The rear half of a busbar joint spans the ends of two trunking lengths. Datum: x from the joint plane, y backward, z from the centre line, in mm.

- Bears on two straps at y = 17.5 (x = ±73.5 to ±91.5, z within ±40). The channels' backs lie at y = 16.
- Four M5 screws from the front at (±79, ±34.5) pull 2,500 N each, into nuts on its back.
- Four 3 mm keys stand forward at (±43.5, 34.2) and (±21.5, -34.2), seated against the channels' backs.
- Holds a rubber gasket: rails near z = ±40 to ±45, and end bars from x = ±92.3 to ±95.3 with posts outside the trough's walls (z = ±39) that need backing.
- The channels are 92 high. The front cover's skirts, inside at z = ±50.2, end at y = 9 and must overlap it.
- End trims locate on 3 mm pegs at (±90.5, ±20) and clip on at the skirts.
- Part of the earth path; 5,000 a year.

The plate must clamp, seal and conduct, so it is one pressing in 0.9 mm galvanised steel, 191 mm long to cover the gasket's end bars. A progressive die pierces, embosses and bends it; the earth faces stay free of paint.

A hollow bead along each long edge stiffens the thin floor and houses the gasket's rail. From the bead a skirt runs forward outside the channels, then steps out by 2.2 mm and ends at y = 6, which gives 3 mm of overlap under the cover's skirts.

The floor rests on the straps, 1.5 mm behind the channels. Each key therefore stands on an emboss 1.5 mm high, which reaches the channel's back.

At the ends the skirts are notched for the trims' clips. A straight finger, 4.1 mm wide, remains beside each notch and backs the gasket's post. The sheet would hold about one M5 thread, so it has 5.3 mm clearance holes and leaves the threads to the nuts.

The part in CadQuery (millimetres):

```python
"""Back plate."""

import math
import cadquery as cq

THICK = 20
DEPTH = 27.5
FRONT = -THICK / 2
SIDES = (1, -1)
GAP = 0.2
BACK_STRAP_T = 1.5
KEYS = [(43.5, 1), (21.5, -1)]          # x and side of the keys that set the pole order
BOLT_X = 79
BOLT_Z = 34.5
M3 = 3
PLATE_T = 0.9
BEND_R = 1
UNIT_X = 95.5
PLATE_Y = (FRONT + DEPTH + PLATE_T, FRONT + DEPTH)          # the back plate bears on the back strap
PLATE_BEAD, PLATE_CREST, PLATE_R = (40.5, 47.3), 23, 2.5
PLATE_APRON, PLATE_STEP = (16, 6), 2.2
APRON_RELIEF, APRON_ANGLE = 1, 25
PUNCH_R = 0.5
KEY_TOP, KEY_H, KEY_Z = (6, 5), BACK_STRAP_T, 34.2          # each key stands on an emboss that reaches the channel's back
M5_CLEAR = 5.3
TRIM_X = (87, 97)
APRON_X = TRIM_X[0] - GAP
PEG_X, PEG_Z, PEG_D = 90.5, 20, 3       # two pegs locate a trim
BARB_W = 4
BACKING_X = (TRIM_X[0] + BARB_W + 2 * GAP, UNIT_X)          # a finger of the back plate's skirt stands behind each post
FAR = 200                               # for cuts that go right through


def mid(span):
    return (span[0] + span[1]) / 2


def size(span):
    return abs(span[1] - span[0])


def signed(side, span):
    return side * span[0], side * span[1]


def block(x, y, z):
    return cq.Workplane("XY", origin=(mid(x), mid(y), mid(z))).box(size(x), size(y), size(z))


def rounds(places, d):
    """Cutters for holes along y at the places (x, z)."""
    return cq.Workplane("XZ").pushPoints(places).circle(d / 2).extrude(FAR, both=True)


def pair(x, z):
    return [(x, side * z) for side in SIDES]


def four(x, z):
    return pair(x, z) + pair(-x, z)


def strip(path, thick, radii):
    """The section of a bent strip, from the corners of its middle line and the inner radius of each bend."""
    points = [cq.Vector(u, v, 0) for u, v in path]
    ways = [(b - a).normalized() for a, b in zip(points, points[1:])]
    left, right, corners = [], [], []
    for point, before, after, radius in zip(points, [ways[0], *ways], [*ways, ways[-1]], [0, *radii, 0]):
        mitre = cq.Vector(0, 0, 1).cross(before + after) * (thick / 2 / (1 + before.dot(after)))
        left.append(point + mitre)
        right.append(point - mitre)
        if radius:
            inward = mitre if before.cross(after).z > 0 else mitre * -1
            corners += [(point + inward, radius), (point - inward, radius + thick)]
    section = cq.Sketch().polygon([*right, *reversed(left), right[0]])
    for corner, radius in corners:
        nearest = cq.selectors.NearestToPointSelector(corner.toTuple())
        section = section.reset().vertices(nearest).fillet(radius)
    return section.reset()


def both_halves(path, thick, radii):
    """A strip that is symmetric about its first axis, from the path of the upper half, from the middle outward."""
    return strip([(u, -v) for u, v in reversed(path)] + path, thick, radii[::-1] + radii)


def key_places(end=1):
    return [(end * x, side * KEY_Z) for x, side in KEYS]


def shell_section():
    """Middle line, thickness and bend radii of the plate: floor, bead, skirt, joggle and apron."""
    inner, outer, top = PLATE_BEAD[0] + PLATE_T / 2, PLATE_BEAD[1] - PLATE_T / 2, PLATE_CREST - PLATE_T / 2
    joggle, run = PLATE_APRON[0] - APRON_RELIEF, PLATE_STEP / math.tan(math.radians(APRON_ANGLE))
    path = [
        (mid(PLATE_Y), inner),
        (top, inner),
        (top, outer),
        (joggle, outer),
        (joggle - run, outer + PLATE_STEP),
        (PLATE_APRON[1], outer + PLATE_STEP),
    ]
    return path, PLATE_T, [BEND_R, PLATE_R - PLATE_T, PLATE_R - PLATE_T, BEND_R, BEND_R]


def shell():
    steel = cq.Workplane("YZ").placeSketch(both_halves(*shell_section())).extrude(UNIT_X, both=True)
    for end, side in four(1, 1):                            # notches for the arms of the trims
        steel = steel.cut(block(signed(end, (APRON_X, FAR)), (PLATE_APRON[0], -FAR), signed(side, (mid(PLATE_BEAD), FAR))))
    return steel.cut(rounds(four(PEG_X, PEG_Z), PEG_D + GAP)).cut(rounds(four(BOLT_X, BOLT_Z), M5_CLEAR))


plate = shell()

finger_tip = PLATE_APRON[1] - PLATE_STEP * math.tan(math.radians(APRON_ANGLE / 2))          # as long as the apron, but left straight
for end, side in four(1, 1):
    plate = plate.union(block(signed(end, BACKING_X), (PLATE_APRON[0], finger_tip), signed(side, (PLATE_BEAD[1] - PLATE_T, PLATE_BEAD[1]))))

# an emboss under each key
emboss = (
    cq.Workplane("XZ")
    .placeSketch(
        cq.Sketch()
        .rect(KEY_TOP[0] + 2 * KEY_H, KEY_TOP[1] + 2 * KEY_H)
        .vertices()
        .fillet(KEY_H + PUNCH_R)
        .reset()
    )
    .extrude(KEY_H, taper=45)
)
keys = key_places() + key_places(-1)
for x, z in keys:
    plate = plate.union(emboss.translate((x, PLATE_Y[1], z)))
    plate = plate.cut(emboss.translate((x, PLATE_Y[0], z)))
plate = plate.cut(rounds(keys, M3))

result = plate
```
